This hub carries the upper link of a cleanroom robot arm and turns it by belt, up to 150 degrees each way. Measure heights from the underside of its lower bearing.

Bearings: two of 17 × 26 × 5 mm, back to back, at 0 to 5 and 23.5 to 28.5 mm. A 25 mm nut sits above them, up to 33.5 mm, and clamps their inner rings on a spacer 19.8 mm in diameter and 18.48 mm long.

Belt: 16 mm AT3, 3 mm pitch, in a lane from 0 to 17 mm. The shoulder's pulley has 80 teeth and a flange below the belt only. The elbow must turn twice the shoulder's angle.

Lower link's lid: 25 to 29 mm, with a 49 mm hole. Its underside has a ring groove, 53 to 58 mm in diameter and 1.5 mm deep. Keep 0.5 mm from it everywhere, as a labyrinth against bearing particles.

Upper link: underside at 31 mm, floor 4 mm thick with a 29 mm bore, six screw holes on a 40 mm circle, and a reamed 3 mm pin hole on that circle toward the wrist, midway between two of the screw holes.

With the hand blocked, the belt pulls 890 N. Quantity: 200 a year.

Half of the shoulder's 80 teeth gives the double angle: 40 teeth, 37.8 mm over the tips. The belt's 890 N then makes 890 × 0.0191 = 17 N m.

Teeth, bearing seats, seal and link pilot must run true to each other, so they are one piece, turned from 6061-T6. Above the belt the body widens to 48 mm. This step keeps the belt from climbing, while the shoulder's flange keeps it from dropping. The grooves end blind there, so they are spark-eroded, then hard anodised against wear. Bearing seats, link pilot and holes are masked: a 0.05 mm coat grows 0.025 mm on each face, and would bring the pilot to 29.02 mm, too big for the link's bore.

Between the bearings a 23 mm bore leaves a shoulder 18.5 mm long, which holds the outer rings apart for the preload. Under the tooth grooves 4.8 mm of wall remains round the lower bearing.

The labyrinth is a 57 mm flange with a rib 1.5 mm thick. It stands 1 mm up into the lid's groove, with 0.5 mm on every side.

A 28.97 mm pilot centres the link, six M3 threads hold it, and a pressed-in pin sets its angle to the teeth.

CAD program (build123d, mm):

```python
"""Elbow hub."""

import math
from dataclasses import dataclass
from build123d import *

TOOTH_PITCH = 3
PILOT_H = 3
PILOT_PLAY = 0.03
RING_PRESS, PEG_PRESS = 0.01, 0.02  # interference of an outer ring and of a pin
PIN_PLAY, PIN_ROOM = 0.02, 1.5  # a dowel's slip fit, and the room past its ends
BEARINGS = {"686": (6, 13, 5), "708": (8, 22, 7), "3900": (10, 22, 10), "71803": (17, 26, 5), "71809": (45, 58, 7)}
LINK = 204
LINK_GAP = 2
LOWER_Z = 685
LOWER_H = 37
LOWER_LID = 4
UPPER_H = 35
UPPER_LID = 3
UPPER_Z = LOWER_Z + LOWER_H + LOWER_LID + LINK_GAP
UPPER_FLOOR = 4
NECK_TOP = 693
NECK_CIRCLE = 38.5
ELBOW_TEETH = 40
ARM_TOOTH = (1.5, 1.1, 25)
ARM_PITCH_LINE = 0.2
ARM_TEETH_W = 17
LOWER_BELT_Z = 697
ELBOW_HUB_D = 48
ELBOW_HUB_CIRCLE = 40
JOINT_PILOT = 29
ELBOW_NUT_Z = 725.5
HAND_CIRCLE = 36
MAZE_GAP, MAZE_LIP, MAZE_RIB, MAZE_DEPTH = 0.5, 2, 1.5, 1.5  # labyrinths of shoulder, elbow and wrist: a rib of the hub runs in a groove of its neighbour
MAZE_TROUGH = MAZE_LIP + 2 * MAZE_GAP
HAND_Z = UPPER_Z + UPPER_H + UPPER_LID + LINK_GAP
ELBOW = Pos(-LINK, 0, 0)
AT_UPPER = Pos(0, 0, UPPER_Z)
AT_ELBOW_HUB = ELBOW * Pos(0, 0, LOWER_BELT_Z)
PITCH = {2: 0.4, 2.5: 0.45, 3: 0.5, 4: 0.7, 5: 0.8, 8: 1.25}
CAP = "ISO4762"
GRUB = "ISO4026"


@dataclass
class Screws:
    """Like screws of one joint. Each place lies under a head, with the shank along its -z; grip is the length that passes before the thread."""

    name: str
    standard: str
    d: float
    length: float
    grip: float
    places: list


@dataclass
class Pins:
    """Like parallel pins. Each is pressed into the piece on the -z side of its place, and stands `out` of it."""

    name: str
    d: float
    length: float
    out: float
    places: list

    def __post_init__(self):
        self.press, self.slip = round(self.d - PEG_PRESS, 2), round(self.d + PIN_PLAY, 2)


def ring(at, circle, count, start=0):
    return [at * Rot(0, 0, start + 360 * k / count) * Pos(circle / 2, 0, 0) for k in range(count)]


ELBOW_HUB_SCREWS = Screws("Elbow hub screw", CAP, 3, 10, UPPER_FLOOR, ring(ELBOW * AT_UPPER * Pos(0, 0, UPPER_FLOOR), ELBOW_HUB_CIRCLE, 6, 30))
TIMING_PINS = Pins("Timing pin", 3, 10, 4, [Pos(0, NECK_CIRCLE / 2, NECK_TOP), ELBOW * Pos(ELBOW_HUB_CIRCLE / 2, 0, UPPER_Z), Pos(HAND_CIRCLE / 2, 0, HAND_Z)])
ON, UNDER, CUT = (Align.CENTER, Align.CENTER, Align.MIN), (Align.CENTER, Align.CENTER, Align.MAX), Mode.SUBTRACT


def seen_from(at, places):
    return [at.inverse() * p for p in places]


def tap(screws, at, through=0, part=slice(None)):
    """Tapped holes: right through a wall of `through`, or blind, with two pitches of thread and two of core hole past the tip."""
    pitch = PITCH[screws.d]
    with Locations(*seen_from(at, screws.places[part])):
        Cylinder(screws.d / 2, screws.grip + through if through else screws.length + 2 * pitch, align=UNDER, mode=CUT)
        if not through:
            Cylinder((screws.d - pitch) / 2, screws.length + 4 * pitch, align=UNDER, mode=CUT)
        if screws.standard == GRUB:
            Cylinder(screws.d / 2, 5, align=ON, mode=CUT)


def seat_pins(pins, at, through=0):
    """Reamed holes that the pins are pressed into: right through a wall of `through`, or blind."""
    with Locations(*seen_from(at, pins.places)):
        Cylinder(pins.press / 2, through or pins.length - pins.out + PIN_ROOM, align=UNDER, mode=CUT)


def half_section(outside, inside=(), start=0, edge=0.3):
    """The section of a turned piece, from steps of (diameter, up to z) that begin at z = start; its outer corners are broken by edge."""

    def stairs(steps):
        return [Vector(d / 2, z) for (d, top), low in zip(steps, (start, *(z for _, z in steps))) for z in (low, top)]

    path, points = stairs(outside) + stairs(inside or [(0, outside[-1][1])])[::-1], []
    for a, b, c in zip(path[-1:] + path, path, path[1:] + path[:1]):
        if edge and b.X and (b - a).cross(c - b).Z > 0 and min((b - a).length, (c - b).length) > 2.5 * edge:
            points += [b + (a - b).normalized() * edge, b + (c - b).normalized() * edge]
        else:
            points.append(b)
    with BuildSketch(Plane.XZ) as section:
        Polygon(*points, align=None)
    return section.sketch


def arm_tip_d(teeth):
    return teeth * TOOTH_PITCH / math.pi - 2 * ARM_PITCH_LINE


def arm_tooth(root=0):
    """The corners of an AT3 tooth that points toward -x from a belt whose inside lies at x = root."""
    (tip, depth, flank), into = ARM_TOOTH, ARM_PITCH_LINE
    half = tip / 2 + (depth + into) * math.tan(math.radians(flank))
    return [(root - depth, -tip / 2), (root + into, -half), (root + into, half), (root - depth, tip / 2)]


def arm_grooves(teeth, z=0):
    with BuildSketch(Plane.XY.offset(z)) as gaps:
        with PolarLocations(arm_tip_d(teeth) / 2, teeth, start_angle=180 / teeth):
            Polygon(*arm_tooth(), align=None)
    return gaps.sketch


def maze_flange(waist, hub, lid):
    """The steps of a hub's outside from its waist up to its rib, for a lid whose underside is at this height."""
    return [(waist, lid - MAZE_GAP - MAZE_LIP), (hub + 2 * (MAZE_TROUGH + MAZE_RIB), lid - MAZE_GAP + MAZE_DEPTH)]


def maze_groove(inner, wide, z, at=(0, 0)):
    with BuildSketch(Plane.XY.offset(z)) as groove, Locations(at):
        Circle(inner / 2 + wide)
        Circle(inner / 2, mode=CUT)
    extrude(groove.sketch, MAZE_DEPTH, mode=CUT)


_, outer, wide = BEARINGS["71803"]
seat, lid = UPPER_Z - LOWER_BELT_Z, LOWER_Z + LOWER_H - LOWER_BELT_Z
with BuildPart() as p:
    revolve(half_section([(arm_tip_d(ELBOW_TEETH), ARM_TEETH_W), *maze_flange(ELBOW_HUB_D, ELBOW_HUB_D, lid), (ELBOW_HUB_D, seat), (JOINT_PILOT - PILOT_PLAY, seat + PILOT_H)],
                         [(outer - RING_PRESS, wide), (outer - 3, ELBOW_NUT_Z - wide - LOWER_BELT_Z), (outer - RING_PRESS, seat + PILOT_H)]), Axis.Z)
    extrude(arm_grooves(ELBOW_TEETH), ARM_TEETH_W, mode=CUT)
    maze_groove(ELBOW_HUB_D, MAZE_TROUGH, lid - MAZE_GAP)
    tap(ELBOW_HUB_SCREWS, AT_ELBOW_HUB)
    seat_pins(TIMING_PINS, AT_ELBOW_HUB)

result = p.part
```
